We need the last piece of cloth on the back of a powered glove's index finger. It closes the finger sleeve on top and carries the end of the actuator.

All distances run from the strip's rear end, which butts against the previous strip. Plastic feet, 17 mm wide, are sewn on at 0 and 17.2 mm. An end cap's sewing tab, 10 mm wide, lies from 23.4 to 31.4 mm. The sleeve below is 23.2 mm wide at the rear, narrows to 21 mm, and ends in a round tip at 44.4 mm. Its edge is overlocked to yours all the way round and needs 0.8 mm to stand out for the thread.

The end joint lies under 17.2 mm, 8.3 mm below the strip's underside, and bends 40°. Tension reaches 18 N. Please allow for 20,000 a year.

The sleeve gives the outline and the joint gives the material. A 40° bend at 9.3 mm, in the middle of a 2 mm cloth, lengthens the back of the finger by 6.5 mm. The cloth ahead of the cap's tab takes no share of that, so the 23.4 mm behind the tab must stretch by 28% on average, and by more between the feet's stitches. The cloth is therefore 2 mm neoprene faced with stretch jersey.

It is 45.2 mm long, which puts 0.8 mm beyond the sleeve's tip. The width falls from 24.8 mm at the rear to 22 mm at the front and keeps the same allowance along the sides. The front corners have a 10 mm radius, so the end is almost a half circle and the overlock can run round it without stopping.

I leave the sewing points unmarked by holes: a hole in neoprene would grow under 18 N, and the feet and the cap bring their own. A steel-rule die cuts the piece flat.

CAD program (CadQuery, mm):

```python
"""Index tip strip."""

import cadquery as cq

STRIP_T = 2
FOLD = 2.8
HOLDER_L = 6
TIP_L = 13
SEAM_W = 0.8
FOLDS = 4
SLEEVE_L, SLEEVE_WIDE, SLEEVE_NARROW = 57, 24, 21

# Places along the digit, from where the strip starts
reach = FOLDS * FOLD + HOLDER_L  # from a joint to the middle of the next holder
tip = 2 * reach - HOLDER_L / 2 + TIP_L
mouth = tip - SLEEVE_L
last = tip + SEAM_W


def half_width(s):
    """Of the sleeve."""
    return (SLEEVE_WIDE + (SLEEVE_NARROW - SLEEVE_WIDE) * min(max((s - mouth) / (tip - 8 - mouth), 0), 1)) / 2


def edge(s):
    """Half the strip's width."""
    return half_width(s) + SEAM_W


start_y = edge(0)
tip_y = edge(last) - 0.3

result = (
    cq.Workplane("XY")
    .polyline([(0, -start_y), (last, -tip_y), (last, tip_y), (0, start_y)])
    .close()
    .extrude(-STRIP_T)
    .edges("|Z")
    .edges(">X")
    .fillet(SLEEVE_NARROW / 2 - 0.5)
)
```
